This cover closes the controller housing of a soldering robot and carries its 40 x 40 x 10 fan underneath. From the housing's front left corner, x right and y back, it rests on two 13 mm ledges along x = 0 and x = 113, with M3 threads at x = 8.2 and 104.8, y = 7 and 105; the fan is centred at (67, 33) with holes on a 32 mm square, and a frame bar crosses at y = 130. Nine leads of 2.5 to 6 mm rise out at the rear between x = 48.6 and 93.8, one more of 2.5 mm comes up near (4, 124), fingers must be kept off the blades, and 150 covers are made a year.

Nothing here needs a bend, so the cover is a flat 1.5 mm sheet of DC01 steel, laser-cut and powder coated. Eight 3.4 mm holes take the M3 screws, four for the ledges and four for the fan.

The grille is cut straight into the sheet, which saves a separate guard. Three rings of curved slots, 3 mm wide, are too narrow for a finger. Spokes 2 mm wide join the rings, and the outermost slot ends 18.8 mm from the centre, inside the fan's 40 mm frame.

At the rear a notch from x = 48 to 102, 17.5 mm deep, lets the nine leads rise without being threaded through holes. The left rear corner is cut away from y = 118 for the single lead. The cover can therefore be lifted off with every lead still plugged in, once the fan's own plug is pulled.

The model, in FreeCAD:

```python
"""Controller lid."""

import math
import FreeCAD as App
import Part
from FreeCAD import Vector

CLEAR = {2.5: 2.7, 3: 3.4, 4: 4.5, 5: 5.5, 8: 8.5}  # clearance holes
SHEET_T = 1.5
BOX_W = 113
BOX_L = 130
LID_SCREWS = [(x, y) for x in (8.2, BOX_W - 8.2) for y in (7, 105)]
FAN_AT = (67, 33)
FAN_PITCH = 32


def outline(corners):
    """A face through corners (u, v, radius), each rounded to its radius."""
    points = [Vector(u, v, 0) for u, v, radius in corners]
    arcs = []
    for i, p in enumerate(points):
        radius = corners[i][2]
        a = (points[i - 1] - p).normalize()
        b = (points[(i + 1) % len(points)] - p).normalize()
        half = a.getAngle(b) / 2
        setback = radius / math.tan(half)
        middle = p + (a + b).normalize() * (radius / math.sin(half) - radius)
        arcs.append((p + a * setback, middle, p + b * setback))
    edges = []
    for i, arc in enumerate(arcs):
        edges.append(Part.Arc(*arc).toShape())
        edges.append(Part.LineSegment(arc[2], arcs[(i + 1) % len(arcs)][0]).toShape())
    return Part.Face(Part.Wire(edges))


def polar(r, degrees):
    return Vector(r * math.cos(math.radians(degrees)), r * math.sin(math.radians(degrees)), 0)


def slot_arc(center, r, start, end, width):
    """A round-ended slot along an arc from start to end, in degrees."""
    w = width / 2
    middle = (start + end) / 2
    arcs = [
        (polar(r + w, start), polar(r + w, middle), polar(r + w, end)),
        (polar(r + w, end), polar(r, end) + polar(w, end + 90), polar(r - w, end)),
        (polar(r - w, end), polar(r - w, middle), polar(r - w, start)),
        (polar(r - w, start), polar(r, start) + polar(w, start - 90), polar(r + w, start)),
    ]
    edges = [Part.Arc(*[center + p for p in arc]).toShape() for arc in arcs]
    return Part.Face(Part.Wire(edges))


FAN_HOLES = [(x * FAN_PITCH / 2, y * FAN_PITCH / 2) for x in (-1, 1) for y in (-1, 1)]

lid = outline([(0.3, 0.2, 1), (BOX_W, 0.2, 1), (BOX_W, BOX_L - 0.5, 1), (102, BOX_L - 0.5, 1), (102, BOX_L - 18, 3), (48, BOX_L - 18, 3), (48, BOX_L - 0.5, 1), (12, BOX_L - 0.5, 1), (12, BOX_L - 12, 2), (0.3, BOX_L - 12, 1)]).extrude(Vector(0, 0, SHEET_T))

cuts = []
for x, y in LID_SCREWS + [(FAN_AT[0] + x, FAN_AT[1] + y) for x, y in FAN_HOLES]:
    cuts.append(Part.makeCylinder(CLEAR[3] / 2, SHEET_T, Vector(x, y, 0)))
for r in (7.5, 12.5, 17.3):  # fan grille
    gap = math.degrees(2.5 / r)
    for turn in range(45, 360, 90):
        slot = slot_arc(Vector(*FAN_AT, 0), r, turn + gap, turn + 90 - gap, 3)
        cuts.append(slot.extrude(Vector(0, 0, SHEET_T)))

result = lid.cut(cuts)
Part.show(result)
```
